We need 40,000 plates a year that hold 25 microtubes by their collars, on a 24 x 22 mm grid, against 0.3 N m either way, yet let them lift out freely. Taking the middle tube's axis and the frame's ledge as datum, the seat runs from x = -58 to a concave end of radius 160 about x = 218, y ±54; the ledge opening is y ±52.7, with the rails' undersides at z = -3.1. Tube bodies are 10.5 mm across, and their collars 12.7 mm, with 36 ridges 0.7 mm deep, from z = 0.3 to 4.3; a stacked rack puts corner feet at x = 56.9 to 62.4, y = ±47 to ±52.5, down to z = 1, and ring feet at (-48, ±44), 12 mm across, with shoulders at z = 3.4. A hand may lean on the middle with 20 N, and the plate meets warm baths and ethanol.

Friction strong enough to hold the torque would also hold the tube down, so the holes mesh with the collar instead. Each has 36 pointed teeth, 13 mm across at the roots and 11.5 mm at the tips. From 0.5 mm above the ledge they run out at 16 degrees, so a collar turns into line as it sinks.

Acetal is slippery and springy, and injection moulding forms the teeth on spark-eroded pins. A collar above and a sleeve below make each hole 4.4 mm long in a plate only 2 mm thick. Ribs 6 mm deep between columns and 3.5 mm between rows stiffen it; at 1.3 mm thick, 0.65 of the wall, they limit sink marks.

Four short hooks catch about 0.75 mm under the rails, which spring aside to let them in. Corner notches 1 mm deep take the feet of the rack above, and the collar tops carry its ring feet.

The part in CadQuery (millimetres):

```python
"""Hole plate."""

from math import radians, tan
import cadquery as cq

LENGTH = 293
PITCH_X, PITCH_Y, ROWS = 24, 22, 5
FIELD_X = ROWS * PITCH_X / 2  # middle hole, from the rack's middle
BOW_X = 278  # centre of the arc of the plate's end, from the rack's middle
PLAY = 0.25
PLATE_T = 2
ROOT_R = 0.5
DRAFT, SLIDE_DRAFT, SHUT_OFF = 1, 0.6, 3
SLIDE_LEAN = tan(radians(SLIDE_DRAFT))
RAIL_Z = 31.3
LEDGE_Z = 34.7
SEAT = (2, 54, 160, 2.5)
LEDGE = (3.3, 52.7, 160.8, 1.5)
PILLAR_Y = 26
PLATE_BARB = 1
SNAP_PLAY = 0.25
HOOK_T = 0.85
HOOK_W = 6
HOOK_LAND = 0.4
HOOK_NOSE = 1.8
HOOK_TIP_R = 0.3
PLATE_HOOKS_X, PLATE_HOOK_Y = (-31, 31), LEDGE[1] - 0.3
PLATE_HOOK_L = LEDGE_Z - RAIL_Z - (LEDGE[1] - PILLAR_Y) * SLIDE_LEAN + SNAP_PLAY
HOLE_D, TEETH = 13, 36
TIP_D, TOOTH_W = 11.5, 1  # for the collars of 2 ml screw-cap tubes
TOOTH_KNEE, TOOTH_LEAN, TOOTH_DRAFT = 0.5, 16, 1.5  # they run out above the knee, so a collar of 12 to 13 sinks until it meshes
SLEEVE_D, SLEEVE_H = 14.8, 1  # carries the hole on below the plate
COLLAR_D, COLLAR_TOP_D, COLLAR_H = 15.2, 14.6, 1.4
RIB_T, RIB_H, RIB_L, LONG_RIB_H, LONG_RIB_L = 1.3, 6, 102, 3.5, 111
NOTCH_X, NOTCH_STEP_X, NOTCH_H, NOTCH_STEP_H = 55, 62.5, 1, 1.2


def places():
    return cq.Workplane("XY").rarray(PITCH_X, PITCH_Y, ROWS, ROWS)


def bay(inner, half, radius, corner, play=0):
    """Outline of a bay or its plate, about the middle hole."""
    return (
        cq.Sketch()
        .push([(inner + play - FIELD_X + LENGTH / 4, 0)])
        .rect(LENGTH / 2, 2 * (half - play))
        .reset()
        .push([(BOW_X - FIELD_X, 0)])
        .circle(radius + play, mode="s")
        .reset()
        .vertices()
        .fillet(corner)
        .reset()
    )


def hook(length, barb):
    """Snap arm that hangs from z = 0, with its barb toward +x."""
    tip = -length - HOOK_NOSE
    drafted = cq.Workplane("XY").rect(4, HOOK_W).extrude(tip, taper=DRAFT)
    return (
        cq.Workplane("XZ")
        .polyline([(0, 0), (-HOOK_T - 0.2, 0), (-HOOK_T, tip), (-0.2, tip),
                   (barb, -length - HOOK_LAND), (barb, -length), (0, -length)])
        .close()
        .extrude(HOOK_W / 2, both=True)
        .edges("|Y and <Z")
        .fillet(HOOK_TIP_R)
        .intersect(drafted)
    )


def notches(points, depth):
    """The outer corners of a hole plate, beyond a diagonal."""
    corner = (
        cq.Workplane("XY", origin=(0, 0, PLATE_T))
        .polyline(points)
        .close()
        .extrude(-depth, taper=SHUT_OFF)
    )
    return corner.mirror("XZ", union=True)


top = PLATE_T + COLLAR_H
collar = (
    cq.Workplane("XZ")
    .polyline([(0, -SLEEVE_H), (SLEEVE_D / 2 - 0.1, -SLEEVE_H), (SLEEVE_D / 2, 0), (COLLAR_D / 2 + 1, 0), (COLLAR_D / 2 + 1, PLATE_T),
               (COLLAR_D / 2, PLATE_T), (COLLAR_TOP_D / 2, top), (0, top)])
    .close()
    .revolve(360, (0, 0, 0), (0, 1, 0))
    .edges("%CIRCLE")
    .filter(lambda e: e.Center().z > PLATE_T - 0.1 and e.radius() < COLLAR_D / 2 + 0.5)
    .fillet(ROOT_R)
    .val()
)

vee = cq.Face.makeFromWires(cq.Wire.makePolygon(
    [cq.Vector(TIP_D / 2, 0, TOOTH_KNEE),
     cq.Vector(HOLE_D / 2 + 0.1, -TOOTH_W / 2, TOOTH_KNEE),
     cq.Vector(HOLE_D / 2 + 0.1, TOOTH_W / 2, TOOTH_KNEE)],
    close=True,
))
upper = cq.Solid.extrudeLinear(vee, cq.Vector(tan(radians(TOOTH_LEAN)), 0, 1) * (top + 1))
lower = cq.Solid.extrudeLinear(vee, cq.Vector(tan(radians(TOOTH_DRAFT)), 0, 1) * (-SLEEVE_H - 1))
tooth = upper.fuse(lower)

toothed_hole = cq.Solid.makeCone(
    HOLE_D / 2 - 0.02, HOLE_D / 2 + 0.06, SLEEVE_H + top, cq.Vector(0, 0, -SLEEVE_H)
).cut(*[
    tooth.rotate(cq.Vector(0, 0, 0), cq.Vector(0, 0, 1), (i + 0.5) * 360 / TEETH)
    for i in range(TEETH)
])

plate = cq.Workplane("XY").placeSketch(bay(*SEAT, PLAY)).extrude(PLATE_T, taper=DRAFT)

# Stepped notches for the feet of the rack above
low_corner = (NOTCH_X + PITCH_X / 2, SEAT[1] - PITCH_X / 2)
far_corner = (NOTCH_X + PITCH_X, SEAT[1])
plate = plate.cut(notches([(NOTCH_X, SEAT[1]), low_corner, far_corner], NOTCH_H))
plate = plate.cut(notches(
    [(NOTCH_STEP_X, SEAT[1]), (NOTCH_STEP_X, SEAT[1] - (NOTCH_STEP_X - NOTCH_X)), low_corner, far_corner],
    NOTCH_STEP_H,
))

# Deep ribs between the columns and low ones between the rows
plate = plate.union(
    cq.Workplane("XY")
    .rarray(PITCH_X, 1, ROWS - 1, 1)
    .slot2D(RIB_L, RIB_T, 90)
    .extrude(-RIB_H, taper=DRAFT)
)
plate = plate.union(
    cq.Workplane("XY")
    .rarray(1, PITCH_Y, 1, ROWS - 1)
    .slot2D(LONG_RIB_L, RIB_T)
    .extrude(-LONG_RIB_H, taper=DRAFT)
)

# Hooks under the rails
plate_hook = hook(PLATE_HOOK_L, PLATE_BARB)
for x in PLATE_HOOKS_X:
    for side in (1, -1):
        plate = plate.union(
            plate_hook.rotate((0, 0, 0), (0, 0, 1), side * 90).translate((x, side * PLATE_HOOK_Y, 0))
        )

# Roots of ribs and hooks, inside the rim of the plate
plate = plate.edges(
    cq.selectors.BoxSelector(
        (-LONG_RIB_L / 2 - 0.5, -LEDGE[1], -0.1),
        (LONG_RIB_L / 2 + 0.5, LEDGE[1], 0.1),
        boundingbox=True,
    )
).fillet(ROOT_R)

plate = plate.union(places().eachpoint(lambda loc: collar.moved(loc)))
plate = plate.cut(places().eachpoint(lambda loc: toothed_hole.moved(loc)))

result = plate
```
